Furniture and skirting boards should meet something soft before they meet the hard front of a 1.8 kg cleaning robot, which arrives at 0.3 m/s and often slides along them. The piece sits on the outside of a half-round bumper. Measured from the robot's axis and the floor, the bumper's face has a radius of 160 mm at 29 mm height and 159.7 mm at 38 mm. The face is free from 28 mm up to a window that begins at 39.7 mm, and ends 0.5 mm ahead of the axis on both sides. When the robot is docked, a flat wall stands 4 mm ahead of the bumper's nose. It must not mark white paint. One per robot, 100,000 a year.

A soft, non-marking contact face calls for rubber. I use a pale EPDM, pressed and cured in its curved shape: a straight strip bent round the bumper would pull at its glued ends all its life.

The section is 9 mm high, from 29 to 38 mm, which leaves a margin to the bumper's lower edge and to the window. It stands 2.5 mm proud, so 1.5 mm remains to the dock's wall. The back follows the bumper's slight lean, for an even film of glue. The two outer edges have a 1 mm radius.

The strip stops 16 mm ahead of the axis on each side. Its ends are bevelled, so that a table leg sliding along the flank rides up onto the rubber and doesn't peel it off.

CAD program (CadQuery, mm):

```python
"""Bumper strip."""

import cadquery as cq

SHUT_DRAFT = 3  # edges along which cavity and core shut on each other
BODY_R = 160
BELT_Z = 28  # lower edge of the bumper's face
WINDOW_Z = (40, 63)
STRIP_Z = (29, 38)
STRIP_Y = 16
STRIP_T = 2.5


def wall_r(z):
    """The radius of the bumper's face at a height: it leans in more and more toward the top."""
    return BODY_R - (z - BELT_Z) / 50 - (z - BELT_Z) ** 2 / 900


def wall_arc(z0, z1):
    return [(wall_r(z), z) for z in (z0, (z0 + z1) / 2, z1)]


def strip_ends():
    """The room between the strip's bevelled ends."""
    far = BODY_R + 10
    return (
        cq.Workplane("XY", origin=(0, 0, BELT_Z))
        .polyline([
            (-far, far),
            (-far, STRIP_Y + 12),
            (-wall_r(STRIP_Z[0]), STRIP_Y),
            (wall_r(STRIP_Z[0]), STRIP_Y),
            (far, STRIP_Y + 12),
            (far, far),
        ])
        .close()
        .extrude(WINDOW_Z[0] - BELT_Z, taper=SHUT_DRAFT)
    )


bottom, middle, top = wall_arc(*STRIP_Z)

strip = (
    cq.Workplane("XZ")
    .moveTo(*bottom)
    .threePointArc(middle, top)
    .lineTo(top[0] + STRIP_T, top[1])
    .lineTo(bottom[0] + STRIP_T, bottom[1])
    .close()
    .revolve(360, (0, 0, 0), (0, 1, 0))
    .faces("%CONE")
    .edges("%CIRCLE")
    .fillet(1)
    .intersect(strip_ends())
)

result = strip
```
